Background: an over-centre latch locks a drone's folding arm. Its link is an M5 screw, and this cross pin anchors the screw's threaded end to the hinge.

Requirements:
- Turns in 10 mm bores through two ears, each about 8 mm thick with a gap of just over 10 mm between them; about 26 mm over the outside.
- The M5 link, a cap screw 70 mm long, enters square to the pin, midway along it. Its length is set at assembly and locked by a hexagon nut, 8 mm across flats and 12 mm long, that bears on the pin inside the gap.
- Pull of 800 N when latched, 950 N as the lever passes dead centre.
- Swings 50° by hand each time the arm is folded.
- Rain, fertiliser and spray chemicals, with no lubrication.
- 120,000 a year.

This is a plain cylinder with a thread across it and no head to form, so it is turned from 304 stainless bar, which needs no coating to wear off in the bores. Driven tools on the same lathe cut the flat and the thread. At 9.9 mm diameter it turns freely in the 10 mm ears. It is 26 mm long, about flush with their outer faces, and 0.5 mm chamfers help it in.

A round pin gives a lock nut only line contact. A flat is therefore milled 3.5 mm from the axis. It is 9.5 mm long, enough for the nut's 9.2 mm corners, and stays within the 10 mm gap, so the ears still bear on full round.

The M5 thread runs right through, which leaves 8.45 mm of metal under the nut, more than ten turns. The link can be screwed out to set the latch, but hardly in. A standard M5 × 70 cap screw has 22 mm of thread; nut and pin take 20.45 mm, and the tip stands 1.45 mm out of the pin's far side, which leaves 0.1 mm. The link must be ordered with at least 26 mm of thread, so that it can go in by 4 mm; the pin stays as it is.

The model, in CadQuery:

```python
"""Latch pin."""

import cadquery as cq

CROSS_PIN_D = 9.9
CROSS_PIN_L = 26
LINK_SEAT = 3.5
NUT_SEAT = 9.525

cross_pin = (
    cq.Workplane("XY")
    .circle(CROSS_PIN_D / 2)
    .extrude(CROSS_PIN_L / 2, both=True)
    .edges("%CIRCLE")
    .chamfer(0.5)
)

# seat of the jam nut
nut_seat = cq.Workplane("YZ", origin=(LINK_SEAT, 0, 0)).rect(CROSS_PIN_D, NUT_SEAT).extrude(2)
cross_pin = cross_pin.cut(nut_seat)

# M5 hole, threaded right through the pin
cross_pin_hole = cq.Workplane("YZ", origin=(LINK_SEAT, 0, 0)).circle(5 / 2).extrude(-(CROSS_PIN_D + 1))
cross_pin = cross_pin.cut(cross_pin_hole)

result = cross_pin
```
